Two connector halves screw together, and this slide must stop them unscrewing until someone uses a screwdriver. Radii are from the connector's axis, depths from its mouth, angles from the slide's middle, all in the locked position.

It runs lengthwise in a tunnel in the rear half: radius 43.6 to 47.7, 20° wide, depth 68 to 88. Parallel cheeks 15.5 apart guide it on to 102; outward they slant 37° from the slide's middle plane, toward the negative angles. The front half's flange, 45.5 in radius, has its back face at 70 and a notch from −10 to +1.5°. The tunnel's roof has a window 6 wide and 4.4 long, centred at +6° and depth 75. Behind the cheeks the housing's radius stays below 41.7, with a stop at 117 that rises to radius 43.5. The slide must draw back at least 6 by thumb. Allow for 5 N·m of hand torque on the joint. It works outdoors; 20,000 a year.

A tongue, a spring catch and a thumb pad in one piece point to an injection moulding. PA6 is tough and bends often without breaking.

The tongue is 3.5 thick and fills one side of the tunnel, −9.4 to +0.7°. It reaches forward to 68, so it stands 2 deep in the notch. Contact is only 2 x 1.6 mm: 5 N·m at radius 44.7 gives 112 N, or 35 MPa. That is high for damp nylon and must be tested.

Beside it runs a finger, 2.4 thick at the root and 1.6 at the tip. Its catch has a sloped front, so it clicks in, and a square back, so only a tool pressing through the window frees it. Sinking it 1 mm over 15 mm strains the root by about 1.5 × 2.4 × 1/15² = 1.6%.

The pad is 8.5 long, which leaves 6.5 of travel before the stop. It is hollowed from the housing's side to avoid a thick lump.

The part in CadQuery (millimetres):

```python
"""Lock slide."""

import math

import cadquery as cq

END_PLAY = 0.2
COLLAR_R = 48.7
COLLAR_Z = 68
BODY_R = 41.7
TUNNEL_ARC = 20
GUIDE_END = 102
TONGUE_IN = 43.9
TONGUE_OUT = 47.4
CATCH_Z = 75
CATCH_WINDOW = 4
PAD_LENGTH = 8.5
FINGER_T = 2.4
FINGER_TIP = 1.6
FINGER_ROOT = 92
CATCH_R = 48.7


def turned(*points, start=0, arc=360):
    """Revolves an outline of (radius, z) corners."""
    return (
        cq.Workplane("XZ")
        .polyline(points)
        .close()
        .revolve(arc, (0, 0, 0), (0, 1, 0))
        .rotate((0, 0, 0), (0, 0, 1), start)
    )


def band(r0, r1, z0, z1, **how):
    """A plain ring, or a sector of one."""
    return turned((r0, z0), (r1, z0), (r1, z1), (r0, z1), **how)


edge, nose, hook = TUNNEL_ARC / 2 - 0.6, CATCH_Z - CATCH_WINDOW / 2, CATCH_Z + CATCH_WINDOW / 2 - END_PLAY
slope = math.tan(math.radians(1))

# Hollow thumb pad, saddled just clear of the housing
pad = (
    cq.Workplane("XY", origin=(0, 0, GUIDE_END - 1))
    .polyline([(36, -14), (COLLAR_R + 0.5, -10), (COLLAR_R + 0.5, 10), (36, 14)])
    .close()
    .extrude(PAD_LENGTH + 2)
    .edges("|Z")
    .edges(">X")
    .fillet(4)
)
housing = cq.Workplane("XY", origin=(0, 0, GUIDE_END - 2)).circle(BODY_R).extrude(PAD_LENGTH + 4)

# Side profile of the pad, its ends drafted by 1 degree from x = BODY_R
x0, x1 = 35, 51
d0, d1 = (x0 - BODY_R) * slope, (x1 - BODY_R) * slope
profile = (
    cq.Workplane("XZ")
    .polyline([
        (x0, GUIDE_END + d0),
        (x1, GUIDE_END + d1),
        (x1, GUIDE_END + PAD_LENGTH - d1),
        (x0, GUIDE_END + PAD_LENGTH - d0),
    ])
    .close()
    .extrude(20, both=True)
)

# The hollow widens towards the housing
grow = 10 * slope
floor = cq.Sketch().rect(15, 3.5).vertices().fillet(1)
mouth = cq.Sketch().rect(15 + 2 * grow, 3.5 + 2 * grow).vertices().fillet(1 + grow)
hollow = (
    cq.Workplane("YZ", origin=(TONGUE_OUT - 1, 0, GUIDE_END + PAD_LENGTH / 2))
    .placeSketch(floor, mouth.moved(cq.Location(cq.Vector(0, 0, -10))))
    .loft()
)
pad = pad.cut(housing).intersect(profile).cut(hollow)

# Tongue, which reaches the notch only in the thread's last turn, and a spring finger with a square catch
tongue = band(TONGUE_IN, TONGUE_OUT, COLLAR_Z, GUIDE_END + 1, start=-edge, arc=edge + 0.7)
finger = turned(
    (TONGUE_OUT - FINGER_TIP, nose), (TONGUE_OUT - 0.2, nose), (CATCH_R, hook - 1.5), (CATCH_R, hook),
    (TONGUE_OUT, hook), (TONGUE_OUT, GUIDE_END + 1), (TONGUE_IN, GUIDE_END + 1),
    (TONGUE_IN, FINGER_ROOT + 2), (TONGUE_OUT - FINGER_T, FINGER_ROOT), start=3, arc=edge - 3)

result = pad.union(tongue).union(finger)
```
